This piece joins a mower's frame to one track unit and carries that track's gear motor.

Datum: y runs rearward from the middle wheel, z up from the floor.

- Frame tubes lie against its inner face, z 258 to 328 with 4 mm corner radii, from y −380 to 351, with a gap from 160 to 250.
- It stands on the track unit's flat top, z 150, y −328 to 328. The track's middle is 94 mm outboard.
- The electrics box begins at y 351, with its underside at z 235, and reaches y 470; support it.
- Motor output at y 203, z 282: pilot 26 mm, four M8 screws at ±24 mm along and +10 and −40 mm up. The motor's 110 mm body passes through, centred 85 mm above the output.
- A 12 mm pivot pin passes at y −2, z 310.
- Loads: 1.42 kN up through the track; 100 N m from the motor.
- 1,000 a year, either hand; outdoors.

One flat plate can meet all of these faces, so I cut it by laser from 4.76 mm S235 and weld it in. Flat, it serves both sides.

The track's load stands 94 mm outboard: 1.42 kN × 94 mm = 133 N m. The motor's lower screw holes leave 560 mm of plate, so that is 63 MPa.

The top edge stops at z 323, 1 mm below the tubes' corner radius. A 3 mm fillet weld starts on that flat and runs 2 mm up the radius, which falls back only 0.5 mm there, so the weld still closes. At the front, arcs of 46 and 56 mm lead the edge into the tube and the track unit without a sharp corner where a crack could start. At the rear a tail runs under the box to y 440.

The pilot hole is 26.4 mm and locates the motor; its screws have 9 mm holes. The motor's body crosses the top edge, so it gets an open notch of 57 mm radius, 2 mm clear all round. The pivot's hole is 13 mm, because the tube behind it does the locating.

The part in CadQuery (millimetres):

```python
"""Side plate, drawn lying flat: x here is the brief's y, y here is the brief's z, and the thickness runs along z from 0."""

import cadquery as cq

PLATE_T = 4.76
EDGE_BREAK = 0.3  # all cut edges: small blanks are tumbled, long ones brushed; drawn only on the long outlines that a hand meets
CLEAR = {3: 3.4, 4: 4.5, 5: 5.5, 6: 6.6, 8: 9, 10: 11}  # clearance holes
RAIL_Z = 258
SIDE_FRONT = -216
SIDE_TOP = 323
SPROCKET_Y = 203
SPROCKET_Z = 282
BEAM_TOP = 150
MOTOR_RISE = 85
BELL_R = 55
MOTOR_HOLES = [(y, z) for y in (-24, 24) for z in (10, -40)]  # from the output
MOTOR_PILOT_D = 26
PIVOT_Y, PIVOT_Z = (-302, -2), 310
PIN_D = 12
BOX_Y = (351, 470)
BOX_Z = (235, 476)

upper, lower, tip, tail, heel = 46, 56, 3, 440, 372  # two arcs blend the front edge into the rail and the beam
waist = (SIDE_FRONT, RAIL_Z - upper)

plate = (
    cq.Workplane("XY")
    .moveTo(SIDE_FRONT - upper, RAIL_Z)
    .lineTo(SIDE_FRONT - upper, RAIL_Z + tip)
    .lineTo(SIDE_FRONT, RAIL_Z + tip)
    .lineTo(SIDE_FRONT, SIDE_TOP)
    .lineTo(BOX_Y[0], SIDE_TOP)
    .lineTo(BOX_Y[0], BOX_Z[0])
    .lineTo(tail, BOX_Z[0])
    .lineTo(tail, BOX_Z[0] - 6)
    .radiusArc((heel, BEAM_TOP + 10), -70)
    .lineTo(heel - 10, BEAM_TOP)
    .lineTo(SIDE_FRONT - lower, BEAM_TOP)
    .lineTo(SIDE_FRONT - lower, BEAM_TOP + tip)
    .radiusArc((SIDE_FRONT, BEAM_TOP + tip + lower), -lower)
    .lineTo(*waist)
    .radiusArc((SIDE_FRONT - upper, RAIL_Z), -upper)
    .close()
    .extrude(PLATE_T)
)

# the motor bell bites into the top edge, so its arc is part of the outline
bell = cq.Workplane("XY").moveTo(SPROCKET_Y, SPROCKET_Z + MOTOR_RISE).circle(BELL_R + 2).extrude(PLATE_T)
plate = plate.cut(bell).faces("|Z").edges().chamfer(EDGE_BREAK)

holes = (
    cq.Workplane("XY")
    .moveTo(SPROCKET_Y, SPROCKET_Z)
    .circle(MOTOR_PILOT_D / 2 + 0.2)
    .extrude(PLATE_T)
    .pushPoints([(SPROCKET_Y + y, SPROCKET_Z + z) for y, z in MOTOR_HOLES])
    .circle(CLEAR[8] / 2)
    .extrude(PLATE_T)
    .moveTo(PIVOT_Y[1], PIVOT_Z)
    .circle(PIN_D / 2 + 0.5)
    .extrude(PLATE_T)
)

result = plate.cut(holes)
```
